- Holds three gearmotors side by side in a small robot's wheel pod, plus one bearing of a belt shaft. Two needed a year.
- Datum: the middle motor's axis, y along the robot, z up.
- Motors at y = −40, 0 and 40. Each face has a 14 mm boss, 2 mm high, and four M4 threads on a 16 mm square.
- Belt shaft at (0, 32.5), in a flanged bearing of 14 × 5 mm.
- The pod's inner plate offers six 6 mm standoffs, threaded M4, at (±57.5, 16), (±57.5, −17) and (±22, 39).
- Stalled, an outer motor's belt pulls 96 N, 14 mm out from the plate. The middle motor's belt pulls 60 N.
- The floor is 33 mm below the datum, and the road wheels begin at y = ±106. At one end of the plate an odometry pod stands in between, from 63.5 mm outward.

Everything mounts on one plane, so a flat plate does the job: 3 mm 6061, laser-cut. At two a year it needs no tooling.

The motors hang behind the plate, so the worst belt pull acts 14 + 3 = 17 mm from a motor's face and tips it with 96 × 17 = 1.6 N m. Over the 16 mm screw square that is 102 N, shared by two M4 screws.

The bosses drop into 14.3 mm holes. These leave 0.15 mm all round, and so do the 4.3 mm screw holes, so a motor's axis is placed to within 0.15 mm and the tightened screws hold it there. The web between boss hole and screw hole is 2 mm. The bearing seat is 13.99 mm, for a press fit. A laser holds only about 0.1 mm, so the seat is cut at 13.7 mm and reamed to 14 N7 (13.977 to 13.995 mm).

The outline follows the six standoffs: 126 mm wide, 67.5 high, and sloped off towards the top pair. That width leaves 0.5 mm to the odometry pod, so the plate can't grow there. Each outer standoff hole keeps over 3 mm to the edge. A round scallop opens each slope and leaves 2.3 mm beside the upper standoff's hole.

The part in CadQuery (millimetres):

```python
"""Motor plate, drawn lying flat: x here is the brief's y, and y here is the height above the floor.

The brief's datum, the middle motor's axis, is at (0, 33). The motors' faces lie on z = 0.
"""

import cadquery as cq

T = 3
M4 = 4.3
BEARING_D = 14
SEAT = BEARING_D - 0.01
PATTERN, PILOT = 16, 14  # goBILDA pattern: four M4 on a square round a pilot
MOTOR_Y = 40
MOTOR_Z = 33
MOTOR_POSTS, MOTOR_SCALLOP = [(57.5, 49), (57.5, 16), (22, 72)], (38, 65)
JACK = (0, 65.5)


def flipped(points):
    return [(-x, y) for x, y in points]


def both(points):
    return [*points, *flipped(points)]


def square(centre=(0, 0), side=PATTERN):
    return [(centre[0] + a * side / 2, centre[1] + b * side / 2) for a, b in ((1, 1), (-1, 1), (-1, -1), (1, -1))]


MOTORS = [(y, MOTOR_Z) for y in (-MOTOR_Y, 0, MOTOR_Y)]

half = [(63, 10.5), (63, 54), (26, 78)]
plate = (
    cq.Workplane("XY")
    .polyline([*half, *flipped(half)[::-1]])
    .close()
    .extrude(T)
    .edges("|Z")
    .fillet(5)
    .faces(">Z")
    .workplane(origin=(0, 0, T))
    .pushPoints(both([MOTOR_SCALLOP]))
    .hole(26)
    .pushPoints(MOTORS)
    .hole(PILOT + 0.3)
    .pushPoints([JACK])
    .hole(SEAT)
    .pushPoints([*both(MOTOR_POSTS), *[p for motor in MOTORS for p in square(motor)]])
    .hole(M4)
)

result = plate
```
